Design the top plate of a two-blade folding rotor for a toy drone. It traps the blades on their pins and steadies the pins' free ends.

Zero is the top of the hub's centre post, where the cap sits. Two 2.0 mm pins rise 1.1 mm above zero, 6.1 mm either side of the axis. The blade eyes round them are 5.4 mm across and lie just under zero, so the cap must cover them fully. One 1.4 x 4 mm screw with a 2.7 mm head goes down the centre into the post, which has 3.5 mm of depth for it.

At 9,500 rpm each blade pulls its pin outward with 9 N, and part of that reaches the cap. Customers take the cap off to change a blade, so it must go back on either way round. Volume: 800,000 a year, four per drone.

The outline is a slot shape, 18.6 x 6.6 mm. It reaches 3.2 mm beyond each pin's centre, against 2.7 for the eye, and it is symmetrical, so it goes back on after half a turn just as well. It also goes on upside down, though, and then the screw has only 2.3 mm in the post instead of 3, so the customer's leaflet must show the ribs on top.

The plate itself is only 1 mm thick. A rim, a rib along the middle and rings round the three holes stand 0.7 mm above it. They stiffen it without a thick section that would sink in moulding.

The pin holes are 2.1 mm, which lets the cap drop on by hand yet carries the pins after 0.05 mm of movement. Their lower edges are flared to find the pins. The screw's head sits inside the centre ring, on the plate, and leaves 3 mm of a 4 mm screw for the post.

PA6 is tough enough for thin ribs that will meet walls and ceilings. The flat underside is the parting face, so the mould needs no slides.

CAD program (CadQuery, mm):

```python
"""Hub cap, ribs up. Its underside, the brief's zero, lies at z = 18.5."""

import cadquery as cq

SMALL_CLEAR = 1.6
HUB_L = 18.6
HUB_W = 6.6
PIN_X = 6.1
PIN_D = 2

under, top = 18.5, 19.8
pins = [(PIN_X, 0), (-PIN_X, 0)]
floor = cq.Workplane("XY", origin=(0, 0, top - 0.3))

ribs = (
    floor.slot2D(HUB_L, HUB_W).extrude(0.7, taper=3)
    .cut(floor.slot2D(HUB_L - 1.6, HUB_W - 1.6).extrude(0.7, taper=-3))
    .union(floor.rect(HUB_L - 1, 0.7).extrude(0.7, taper=3))
    .union(floor.circle(2.2).extrude(0.7, taper=3))
    .union(floor.pushPoints(pins).circle(1.8).extrude(0.7, taper=3))
    .union(floor.pushPoints(pins).rect(0.7, HUB_W - 1).extrude(0.7, taper=3))
    .cut(floor.circle(1.5).extrude(0.7, taper=-3))
)

base = cq.Workplane("XY", origin=(0, 0, under))
cap = (
    base.slot2D(HUB_L, HUB_W).extrude(top - under - 0.3)
    .union(ribs)
    .cut(base.pushPoints(pins).circle((PIN_D + 0.1) / 2).extrude(top + 1 - under))
    .faces("<Z").edges("%CIRCLE").edges(cq.selectors.RadiusNthSelector(0)).chamfer(0.2)
    .cut(base.circle(SMALL_CLEAR / 2).extrude(top - under))
)

result = cap
```
